- Seals the joint between a motor's terminal box and the flat iron shelf that carries it, to IP54. Coolant splashes on the outside.
- Datum: the middle of the shelf's front edge. The shelf is 114 mm long, and narrows from 102 mm at the front to just under 98 mm at the rear.
- The box's floor has a window of 58 × 90 mm with 8 mm corners, centred 61 mm back. All leads pass through it, and it must stay open.
- Four M6 screws pull the box down, 39 mm either side of the centreline, 12 and 102 mm back. Round each one a metal boss of 12 mm diameter stands on the shelf and holds the two faces 2 mm apart.
- The box may come off for service.
- 3,000 a year.

Two faces held 2 mm apart need a seal that gives way easily. I use closed-cell nitrile foam: it stands coolant, and its cells don't soak it up.

The foam is 3 mm thick. The bosses stop the box at 2 mm, so it is always squeezed by a third, however hard the screws are tightened. Foam of 2 mm would only touch.

The outline is 98 × 114 mm with 5 mm corners, which all but covers the shelf. The opening matches the box's window, so the gasket is one closed frame round every lead hole. The frame is 20 mm wide at the sides, 16 mm at the front and 8 mm at the rear.

Four 13 mm holes let the bosses through with 0.5 mm of room all round. Beside them at least 3.5 mm of foam remain, enough to cut cleanly and handle. A steel-rule die cuts outline, window and holes in one stroke.

The model, in FreeCAD:

```python
"""Box gasket, its underside on z = 0. y points to the rear; y = 0 lies 14 mm behind the shelf's front edge."""

import FreeCAD as App
import Part
from FreeCAD import Vector

STATOR_END = 355
SHIELD_END = 469
SHELF_W = 102
BOX_SCREW_X, BOX_SCREW_YS = 39, (367, 457)
BOX_SCREWS = [(s * BOX_SCREW_X, y) for s in (-1, 1) for y in BOX_SCREW_YS]
BOX_Y = 369
GASKET_T = 3
BOX_STOP_D = 12
WINDOW, WINDOW_Y = (58, 90), 416
FLOOR_BOSSES = [(x, y - BOX_Y) for x, y in BOX_SCREWS]


def rounded_plate(width, height, radius, y):
    """A plate centred on (0, y), with its upright edges rounded."""
    plate = Part.makeBox(width, height, GASKET_T, Vector(-width / 2, y - height / 2, 0))
    upright = [e for e in plate.Edges if abs(e.CenterOfMass.z - GASKET_T / 2) < 1e-6]
    return plate.makeFillet(radius, upright)


gasket = rounded_plate(SHELF_W - 4, SHIELD_END - STATOR_END, 5,
                       (STATOR_END + SHIELD_END) / 2 - BOX_Y)
window = rounded_plate(*WINDOW, 8, WINDOW_Y - BOX_Y)
holes = [Part.makeCylinder(BOX_STOP_D / 2 + 0.5, GASKET_T, Vector(x, y, 0))
         for x, y in FLOOR_BOSSES]
gasket = gasket.cut([window] + holes)

result = gasket
Part.show(result)
```
